An oxygen valve closes when this piece presses a moulded-in rubber pad, 1 mm thick and 4 mm wide at its face, on a seat rim 1.9 mm in diameter. Measured up from the pad's face, it must centre and clamp, over an 8 mm circle, a stack that starts at 2.57 mm: a 0.2 mm guide spring with a 4 mm hole, an 8 mm spacer with a 4.1 mm bore, a second such spring, a shim of 0.1 to 0.5 mm (normally 0.3), then the armature, which has a 4 mm pilot bore 2.2 deep and an M3 thread to 8 mm depth. It moves 0.4 mm, carries 4.2 N from the return spring and up to 3.3 N from gas at 1 MPa, works at 5 to 50 °C in a 16 mm chamber, must come apart for overhaul, and 2,000 are made a year.

The forces are a few newtons, so alignment and a pad that can't drop out decide the shape. It is turned from 316L for oxygen service.

The pad sits in a dovetail that widens from 4 mm at the face to 4.6 mm at 1 mm depth, so the cured rubber is locked in. Behind it 1.57 mm of steel remains.

The 8 mm head gives the clamping face. A 3.97 mm shank runs through both springs and 1.5 mm into the armature's pilot, so one diameter centres all three. The M3 thread beyond it has a 2.3 mm relief and engages about 4 mm, and it ends 1 mm short of the tapped depth. Thinner shims only move it 0.2 mm deeper. Two flats, 7 mm across, let a spanner hold the head while the stack is tightened; they take 0.5 mm off the clamping face on two sides.

The part in CadQuery (millimetres):

```python
"""Poppet."""

import cadquery as cq

M3 = (3, 0.5, 2.5)
EDGE, SLIP = 0.3, 0.03  # edge break; play of the shank in the springs and the armature's pilot
SEAT_TOP = 3.5
PAD_D, PAD_ROOT_D, PAD_T, PAD_BITE = 4, 4.6, 1, 0.07  # 75 Shore A, in a dovetail
SPACER_H = 8
LEAF_T = 0.2
LEAF_HOLE = 4
LOWER_LEAF_Z = 6
SPACER_Z = LOWER_LEAF_Z + LEAF_T
UPPER_LEAF_Z = SPACER_Z + SPACER_H
STACK_TOP = UPPER_LEAF_Z + LEAF_T
HUB_D = 8
GAP_SHIM_T = 0.3  # picked from 0.1 to 0.5: it raises the armature, and so sets the lift and the magnet's gap
POPPET_AF, POPPET_PILOT, POPPET_THREAD = 7, 1.5, 5.5
POPPET_Z = SEAT_TOP - PAD_BITE
POPPET_H = LOWER_LEAF_Z - POPPET_Z
ARMATURE_Z = STACK_TOP + GAP_SHIM_T
POPPET_SHANK = ARMATURE_Z + POPPET_PILOT - POPPET_Z
POPPET = [(HUB_D, 0), (HUB_D, POPPET_H), (LEAF_HOLE - SLIP, POPPET_H), *[(d, POPPET_SHANK + z) for d, z in [
    (LEAF_HOLE - SLIP, -EDGE), (LEAF_HOLE - 0.4, 0), (2.3, 0), (2.3, 1), (M3[0], 1.4), (M3[0], POPPET_THREAD - 0.4), (2.2, POPPET_THREAD)]]]


def half_section(outline, bore=0):
    """The face between an outline and its bore, to be revolved about z."""
    points = [(bore, outline[0][1]), *outline, (bore, outline[-1][1])]
    return cq.Workplane("XZ").polyline([(d / 2, z) for d, z in points]).close()


def make_valve_pad():
    return cq.Workplane(obj=cq.Solid.makeCone(PAD_D / 2, PAD_ROOT_D / 2, PAD_T))


# spanner flats
flats = (
    cq.Workplane("XY")
    .rarray(1, POPPET_AF + HUB_D, 1, 2)
    .rect(HUB_D, HUB_D)
    .extrude(POPPET_H)
)

result = (
    half_section(POPPET)
    .revolve(360, (0, 0, 0), (0, 1, 0))
    .cut(make_valve_pad())
    .cut(flats)
)
```
